A high-speed spindle's rear bearing must stay on the axis, yet slide as the shaft warms. This part holds it, on top of the spindle housing. Heights count from the housing's upper face.

- Housing: 28.04 mm bore, 48 mm outside, four M3 threads on a 41 mm circle.
- Bearing: 22 mm outside, at 0 to 7. A wave washer of 21.6 × 16.5 mm lies under it, from −1 to 0, and pushes up with 25 N.
- Below −1, an 11 mm sleeve turns on the shaft at 60,000 rpm. Little air may pass it.
- Above: a cylinder stands at 11, and a 21.95 mm spigot reaches down to 7.5. The cylinder shuts the spindle off from the outside.
- Long M3 screws clamp cylinder and carrier to the housing. Air pressure pulls on each with up to 160 N.
- Cooling air below, which may be slightly damp.
- 30 a year.

Alignment matters most, so seat, rim and spigot are turned in one chucking from 303 stainless, and the seat is then ground to its bearing. Stainless needs no coating, which would spoil such fits.

The 28.03 mm spigot reaches 4 mm into the housing and centres the carrier with 0.01 mm of play. Above it an 11 mm flange of 48 mm diameter fills the space up to the cylinder.

The bearing seat is 22.01 mm: 0.01 mm over the bearing, enough to let it slide and too little for it to wander. It runs on to the top, where it also centres the spigot from above.

A floor 3 mm thick carries the wave washer. Its 11.3 mm hole leaves 0.15 mm round the turning sleeve, which throttles the air without touching. Alone, this gap of 5.3 mm² would still pass much air; little flows because the cylinder above is shut.

Four 3.4 mm holes let the long screws pass, with 7.8 mm of metal between them and the seat.

CAD program (OpenSCAD, mm):

```openscad
// Bearing carrier. The rear bearing slides in its ground seat, on the wave washer.
// Here z counts from the tool's tip, so the housing's upper face lies at 104.

$fn = 96;

CLEAR_M3 = 3.4;
LEAD_IN = 0.5;
COLLAR_D = 48;
TIE_PCD = 41;
BEARING_D = 22;
BEARING_AT = [30, 43, 104];
HOUSING_Z1 = 104;
CARRIER_Z1 = 115;
BEARING_FLOAT = 0.01;
GAP_SEAL_D = 11.3;
STATOR_D = 28;

REAR_SEAT_Z = BEARING_AT[2] - 1;
STATOR_BORE = STATOR_D + 0.04;

CARRIER_Z0 = HOUSING_Z1 - 4;
SPIGOT_R = (STATOR_BORE - 0.01) / 2;
SEAT_R = (BEARING_D + BEARING_FLOAT) / 2;
eps = 0.01;

module carrier_body() {
    rotate_extrude()
        polygon([
            // outside, upwards
            [SPIGOT_R - LEAD_IN, CARRIER_Z0],
            [SPIGOT_R, CARRIER_Z0 + LEAD_IN],
            [SPIGOT_R, HOUSING_Z1],
            [COLLAR_D / 2, HOUSING_Z1],
            [COLLAR_D / 2, CARRIER_Z1 - LEAD_IN],
            [COLLAR_D / 2 - LEAD_IN, CARRIER_Z1],
            // bore, downwards
            [SEAT_R + LEAD_IN, CARRIER_Z1],
            [SEAT_R, CARRIER_Z1 - LEAD_IN],
            [SEAT_R, REAR_SEAT_Z],
            [GAP_SEAL_D / 2, REAR_SEAT_Z],
            [GAP_SEAL_D / 2, CARRIER_Z0]
        ]);
}

module tie_holes() {
    for (k = [0 : 3])
        rotate([0, 0, 22.5 + 90 * k])
            translate([TIE_PCD / 2, 0, HOUSING_Z1 - eps])
                cylinder(d = CLEAR_M3, h = CARRIER_Z1 - HOUSING_Z1 + 2 * eps);
}

difference() {
    carrier_body();
    tie_holes();
}
```
